A robot's swivel motor stands beside its hollow axis. Design the large gear of the spur pair that drives the reducer's hollow input.

- The pinion has 24 teeth of module 3, 20° pressure angle. The ratio is 3.5 and the centre distance 162 mm.
- Heights are from the reducer's end face. The pinion's teeth reach from 3 to 29 mm, and the housing's roof is at 33.
- From a shoulder at 5 mm upwards, the input shaft is 108.08 mm across, with a key 8 wide, 7 high and 20 long, sunk 4 mm. The key's middle is at 16 mm.
- A ball bearing follows on the same shaft from 34 mm up.

Torque on this gear is 77 N m continuous and about 195 N m at peak, reversing all day. It turns at up to 857 rpm in grease. We build 400 a year.

Ratio and pinion settle the teeth: 84 of module 3, 258 mm over the tips. At peak they carry 195 / 0.126 = 1,550 N, at a pitch speed of 11 m/s.

That is light bending but fast, reversing contact in grease, so the flanks need to be hard and true. I use 16MnCr5, turned, broached, hobbed, case-hardened and ground.

The gear is 22 mm wide, from 5 to 27 mm above the reducer. The pinion is 4 mm wider and overlaps it by 2 mm at each side, so small errors in height cost no contact. It keeps 5 mm off the reducer and 6 mm off the roof.

The bore is 108 mm, pressed on the 108.08 mm shaft, with a keyway for the 8 mm key. The press fit holds the gear against the shaft's shoulder, so it needs no hub or nut.

The body is a plain disc of about 7 kg. Both faces stay flat, for pressing and for clamping in the hobber.

CAD program (CadQuery, mm):

```python
"""Centre gear. z = 0 lies under the robot's foot, and the reducer's end face at z = 285."""

import math
import cadquery as cq


def polar(r, angle):
    return r * math.cos(math.radians(angle)), r * math.sin(math.radians(angle))


KEY_8 = (8, 7, 20, 4)  # DIN 6885 A: width, height, length, sunk
BACKLASH = 0.16
CENTRE_TEETH = (3, 84, 290, 312)  # module, count, start, end
SUN_D = 108


def keyway_top(key, d):
    _, h, _, sunk = key
    return d / 2 - sunk + h + 0.3


def flank(module, count, r):
    """Half the angle of a 20 degree involute tooth at radius r, in degrees."""
    base = module * count / 2 * math.cos(math.radians(20))
    involute = lambda a: math.tan(a) - a
    return math.degrees((math.pi / 2 - BACKLASH / module) / count + involute(math.radians(20)) - involute(math.acos(min(1, base / r))))


def tooth_gaps(teeth):
    """Tooth gaps round a blank along Z; a tooth stands on +X."""
    m, count, start, end = teeth
    root, tip = m * (count / 2 - 1.25), m * (count / 2 + 1.1)
    radii = [root + (tip - root) * (k / 4) ** 1.5 for k in range(5)]
    near = [polar(r, flank(m, count, r)) for r in radii]
    far = [polar(r, 360 / count - flank(m, count, r)) for r in radii]
    gap = (
        cq.Workplane("XY", origin=(0, 0, start))
        .moveTo(*near[0])
        .spline(near[1:], includeCurrent=True)
        .lineTo(*far[-1])
        .spline(far[-2::-1], includeCurrent=True)
        .close()
        .extrude(end - start)
    )
    one = gap.val()
    return cq.Workplane("XY").polarArray(0, 0, 360, count).eachpoint(lambda loc: one.moved(loc))


def tip_d(teeth):
    module, count, _, _ = teeth
    return module * (count + 2)


def keyed_gear(teeth, bore, key, lead=0.5):
    """A spur gear with a keyway in its bore and a lead-in at each end."""
    _, _, start, end = teeth
    width = end - start
    base = cq.Workplane("XY", origin=(0, 0, start))
    blank = (
        base.circle(tip_d(teeth) / 2)
        .circle(bore / 2)
        .extrude(width)
        .faces("|Z")
        .edges()
        .chamfer(lead)
    )
    keyway = base.box(keyway_top(key, bore), key[0], width, centered=(False, True, False))
    return blank.cut(keyway).cut(tooth_gaps(teeth))


result = keyed_gear(CENTRE_TEETH, SUN_D, KEY_8)
```
